The column of a monitor stand holds springs that balance the screen. When the screen is taken off, they push the empty carriage up with 69 N. This part keeps the carriage down.

Depths are from the column's front face:

- plastic cover, 0 to 2 mm, with a 3.3 mm hole;
- steel frame, 5.5 to 7.5 mm, with a 3.3 mm hole;
- steel carriage, 10 to 14 mm, with a 4.5 mm hole that lines up when it is fully lowered;
- free space behind, to 25 mm.

The user puts it in and takes it out from the front by hand, without tools. When not needed, it is kept in another pair of 3.3 mm holes lower in the column, with nothing behind them. It is used indoors and handled with bare fingers. One goes with each stand, 50,000 a year.

A bent piece of wire is enough. Stainless steel 304, 3 mm thick, fits the 3.3 mm holes and needs no coating where fingers touch it.

The straight leg goes 16 mm in, which takes it through the carriage and 2 mm beyond. The load acts between frame and carriage: 69 N at about 4.5 mm from the frame's back is 310 N mm. On a 3 mm wire, whose section modulus is 2.65 mm³, that is 117 MPa, well below what drawn 304 wire yields at.

Outside, the wire turns down in one bend of 6 mm radius and hangs 25 mm as a grip. It stands 6 mm ahead of the column, so 4.5 mm stays free behind it. That is too narrow for a fingertip, but finger and thumb can pinch the wire from its two sides and draw it out. The same shape hangs in the storage holes.

With a single bend in one plane, it can be made on a simple wire bender and tumbled to take off the sharp ends.

The model, in OpenSCAD:

```openscad
// Lock pin.

$fn = 96;

LOCK_D = 3;
LOCK_IN = 16;
LOCK_R = 6;
LOCK_GRIP = 25;

eps = 0.01;

module bend() {
    translate([0, 0, -LOCK_R])
        rotate([90, 0, -90])
            rotate_extrude(angle = 90)
                translate([LOCK_R, 0])
                    circle(d = LOCK_D);
}

module lock_pin() {
    union() {
        // leg that goes into the lock
        translate([0, -eps, 0])
            rotate([-90, 0, 0])
                cylinder(d = LOCK_D, h = LOCK_IN + eps);

        bend();

        // grip
        translate([0, -LOCK_R, -LOCK_GRIP])
            cylinder(d = LOCK_D, h = LOCK_GRIP - LOCK_R + eps);
    }
}

lock_pin();
```
